The electronics box of a small robot arm needs a cover that users can take off by hand to change a fuse.

- The box is 94.5 mm long and 83 mm wide, its two rear corners cut off by 13.5 mm at 45°, and all six corners that this leaves rounded to 1.5 mm. Datum is the middle of its front edge.
- Four round columns, 8.6 mm across, hold M3 threads at 20.5 and 78.5 mm behind the datum, 39 mm to each side. They bulge out of the side walls.
- A rest for the parked arm stands on the cover over the front pair of columns. Its foot is 43 mm long and 86 mm wide, and presses down with up to 20 N.
- The cover is in plain view, indoors.
- 120 a year.

A flat cover does the job, so this is one laser cut from 3 mm acrylic. Acrylic leaves the laser with a clean edge, which matters on a part in plain view, and it needs no further finish.

The outline is the box's own, with the round bulges of the four columns, so lid and wall end flush. Four 3.4 mm holes pass the M3 screws.

The arm's rest brings the only real load. If I ignore the stiffness of its foot and take a 43 mm wide strip spanning the 78 mm between columns, 20 N in the middle gives 390 N mm. Over a section modulus of 43 x 3² / 6 = 64.5 mm³ that is 6 MPa, about a tenth of what acrylic bears.

The model, in CadQuery:

```python
"""Lid. x points forward and z up from its underside; the origin lies 73 mm ahead of the datum, the middle of the box's front edge."""

import cadquery as cq

CLEAR = {2: 2.4, 2.5: 2.9, 3: 3.4, 4: 4.5, 5: 5.5}  # clearance holes
SHEET = 3
BOX_FRONT = -73
BOX_REAR = -167.5
BOX_WIDE = 83
BOX_CORNER = 13.5
COLUMN_D = 8.6
COLUMNS = [(x, y) for x in (-93.5, -151.5) for y in (39, -39)]


def mirrored(half):
    """A closed outline from its half above the x axis."""
    return half + [(x, -y) for x, y in reversed(half)]


lid = (
    cq.Workplane("XY")
    .polyline(mirrored([(BOX_FRONT, BOX_WIDE / 2), (BOX_REAR + BOX_CORNER, BOX_WIDE / 2), (BOX_REAR, BOX_WIDE / 2 - BOX_CORNER)]))
    .close()
    .extrude(SHEET)
    .edges("|Z")
    .fillet(1.5)
)
columns = cq.Workplane("XY").pushPoints(COLUMNS).circle(COLUMN_D / 2).extrude(SHEET)
holes = cq.Workplane("XY").pushPoints(COLUMNS).circle(CLEAR[3] / 2).extrude(SHEET)

result = lid.union(columns).cut(holes)
```
